This part holds a generator's stator still inside its spinning drum, and supports the shaft's outer bearing. Distances run along the shaft from the mounting flange's outer face.

The flange has a 30 mm centring bore. Four 8 mm tubular pillars, 41 mm long, stand on it on a 72 mm circle, with M4 screws coming through them. The stator has a 40 mm bore and lies from 54 to 76 mm. Its coils start at 49 mm, and three 4.5 mm leads run back toward the flange, 29 to 34 mm from the axis. The bearing, 12 × 28 × 8 mm, lies from 71 to 79 mm. The drum's hub begins at 80 mm, and the shaft is 14 mm thick.

The bearing must slide lengthwise, since others locate the shaft, but its outer ring mustn't spin. Torque peaks at 3.8 N m, at 12,000 rpm. One per aircraft, 60 a year.

Stator and bearing must share one axis, or the air gap varies. So both seats are turned in one chucking, from 6061-T6.

An 84 mm flange, 5 mm thick, stands on the pillars, with four M4 threads for their screws. Peak torque puts only 3.8 / (4 × 0.036) = 26 N on each. A 33 mm hub runs back from it to a spigot of 29.96 mm that centres in the mounting flange. The hub is 40.5 mm long, 0.5 mm shorter than the pillars, so that only they bear on the mounting flange. At the pillars' 41 mm its shoulder would land there too, and a hub slightly too long would keep the pillars from squaring the carrier. With a general tolerance of ±0.3 mm on the hub, at least 0.2 mm of the gap is left for the pillars' own.

The stator is bonded on a 39.95 mm seat, against a 43 mm shoulder. Inside it the bearing has a 28.1 mm bore, loose enough to slide. A groove of 30.3 mm holds an O-ring that squeezes the outer ring and keeps it from turning.

Four 14 mm holes on a 64 mm circle let air and the leads through.

CAD program (FreeCAD, mm):

```python
"""Stator carrier. z runs along the shaft; the mounting flange's outer face lies at z = 73."""

import math
import FreeCAD as App
import Part
from FreeCAD import Vector

LEAD = 0.5  # lead-in chamfer of bores and spigots
FLANGE_FROM = 68
FLANGE_TO = 73
SHOULDER_GAP = 0.5  # the hub's shoulder stands back, so that only the pillars bear on the mounting flange
PILLAR_CIRCLE = 72
CARRIER_AT = 114
GEN_BEARING = 144
STATOR_AT = 127
FLOATING_SEAT = 28.1
SEAT_RING = (30.3, 147, 149)
CARRIER = [(26, FLANGE_FROM + 1), (29.96, FLANGE_FROM + 1, LEAD), (29.96, FLANGE_TO + SHOULDER_GAP), (33, FLANGE_TO + SHOULDER_GAP), (33, CARRIER_AT), (84, CARRIER_AT, LEAD), (84, CARRIER_AT + 5, LEAD), (43, CARRIER_AT + 5), (43, STATOR_AT), (39.95, STATOR_AT), (39.95, GEN_BEARING + 8, LEAD), (FLOATING_SEAT, GEN_BEARING + 8, LEAD),
           (FLOATING_SEAT, SEAT_RING[2]), (SEAT_RING[0], SEAT_RING[2]), SEAT_RING[:2], (FLOATING_SEAT, SEAT_RING[1]), (FLOATING_SEAT, CARRIER_AT + 2), (26, CARRIER_AT + 2)]


def circle_of(d, count, start=45):
    return [(d / 2 * math.cos(a), d / 2 * math.sin(a)) for k in range(count) for a in [math.radians(start + 360 * k / count)]]


def broken(profile):
    """A turned profile as points in the XZ plane, with its chamfers."""
    points, out = [Vector(p[0] / 2, 0, p[1]) for p in profile], []
    for k, p in enumerate(points):
        c = profile[k][2] if len(profile[k]) > 2 else 0
        out += [p + (q - p).normalize() * c for q in (points[k - 1], points[(k + 1) % len(points)])] if c else [p]
    return out


def revolved(profile):
    """Revolves a turned profile about the z axis."""
    points = broken(profile)
    face = Part.Face(Part.makePolygon(points + points[:1]))
    return face.revolve(Vector(0, 0, 0), Vector(0, 0, 1), 360)


def holes(points, d, depth):
    return [Part.makeCylinder(d / 2, depth, p) for p in points]


def at_z(points, z):
    return [Vector(x, y, z) for x, y in points]


piece = revolved(CARRIER)
piece = piece.cut(holes(at_z(circle_of(PILLAR_CIRCLE, 4, 0), CARRIER_AT), 4, 5))  # tapped
piece = piece.cut(holes(at_z(circle_of(64, 4), CARRIER_AT), 14, 5))  # air, and the way of the phase leads

result = piece
Part.show(result)
```
